One straight beam has to do two jobs in a toy construction set, three times per robot.

As a side rail, it takes pegs 0, 15, 45 and 90 mm from its first hole. If a child holds the robot while it runs, 53 N can push across beam and pegs at 90 mm, with the pegs at 15 and 45 mm holding.

As a cross member, it takes pegs 15 mm to each side of its middle, and must reach under two rails whose outer faces are 118 mm apart.

The range's rules apply: 15 mm grid, 6.5 mm thick, 8.0 mm holes with a 10.2 x 1.8 mm recess at both mouths, where the pegs' barbs sit. Neighbours may lie in the next row of the grid. Indoor use, many rebuilds, 300,000 a year.

The cross member sets the length. Seven holes give 105 mm and miss the rails; nine give 134.6 mm, and the odd number keeps a hole 15 mm to each side of the middle. The rail uses the same beam, which saves a mould.

Width is 14.6 mm, 0.2 mm short of the grid on each side, so neighbours do not rub. The ends are round.

As a rail it bends with 53 N x 45 mm = 2.4 N m at the fourth hole. The section modulus there is about 170 mm³, so the stress is 14 MPa. ABS carries that, and the beam itself has nothing that must flex.

Solid, it would sink and cool slowly. Pockets 2.3 mm deep on both faces leave a 1.9 mm web, a 1.4 mm rim, a ring round each hole and a tie between rings. Both faces are alike, with draft from the middle, so the mould is two plates with core pins meeting halfway.

The model, in CadQuery:

```python
"""Nine-hole beam. The origin is its middle, halfway through its thickness; the first hole is at x = -60."""

from math import radians, sqrt, tan
import cadquery as cq

PITCH = 15
THICK = 6.5  # beams and plates
WIDTH = 14.6  # a beam: 0.2 short of the grid on each side
DRAFT = 1
RIB_DRAFT = 0.6
EDGE_R = 0.4
HOLE_D = 8
RECESS_D, RECESS_DEEP, MOUTH = 10.2, 1.8, 0.25
RING_D, RIM, POCKET_DEEP, POCKET_R, TIE_R = 12.8, 1.4, 2.3, 0.5, 1


def socket(deep):
    """The room of a kit hole, from its mouth at z = 0 downward."""
    lean = tan(radians(RIB_DRAFT))
    return (
        cq.Workplane("XZ")
        .polyline([
            (0, 0), (RECESS_D / 2 + MOUTH, 0), (RECESS_D / 2, -MOUTH),
            (RECESS_D / 2 - RECESS_DEEP * lean, -RECESS_DEEP),
            (HOLE_D / 2 + (deep - RECESS_DEEP) * lean, -RECESS_DEEP), (HOLE_D / 2, -deep), (0, -deep),
        ])
        .close()
        .revolve(360, (0, 0, 0), (0, 1, 0))
        .val()
    )


def pocket_outline():
    """The web between two neighbouring rings, with its corners rounded."""
    y = WIDTH / 2 - RIM
    x = PITCH / 2 - sqrt((RING_D / 2) ** 2 - y**2)
    waist = (PITCH - RING_D) / 2
    return (
        cq.Sketch()
        .segment((-x, -y), (x, -y))
        .arc((x, -y), (waist, 0), (x, y))
        .segment((x, y), (-x, y))
        .arc((-x, y), (-waist, 0), (-x, -y))
        .assemble()
        .vertices()
        .fillet(POCKET_R)
    )


count = 9
length = (count - 1) * PITCH

top = cq.Workplane("XY", origin=(0, 0, THICK / 2))

# one rod makes the ties between all neighbouring rings
ties = (
    cq.Workplane("YZ", origin=(0, 0, THICK / 2 - POCKET_DEEP))
    .circle(TIE_R)
    .extrude(length / 2, both=True)
)
pockets = (
    top.rarray(PITCH, 1, count - 1, 1)
    .placeSketch(pocket_outline())
    .extrude(-POCKET_DEEP, taper=DRAFT)
    .cut(ties)
)

room = socket(THICK / 2)
sockets = top.rarray(PITCH, 1, count, 1).eachpoint(lambda loc: room.moved(loc))

# the upper half, then its mirror image
result = (
    cq.Workplane("XY")
    .slot2D(length + WIDTH, WIDTH)
    .extrude(THICK / 2, taper=DRAFT)
    .faces(">Z")
    .edges()
    .fillet(EDGE_R)
    .cut(pockets)
    .cut(sockets)
    .mirror("XY", union=True)
)
```
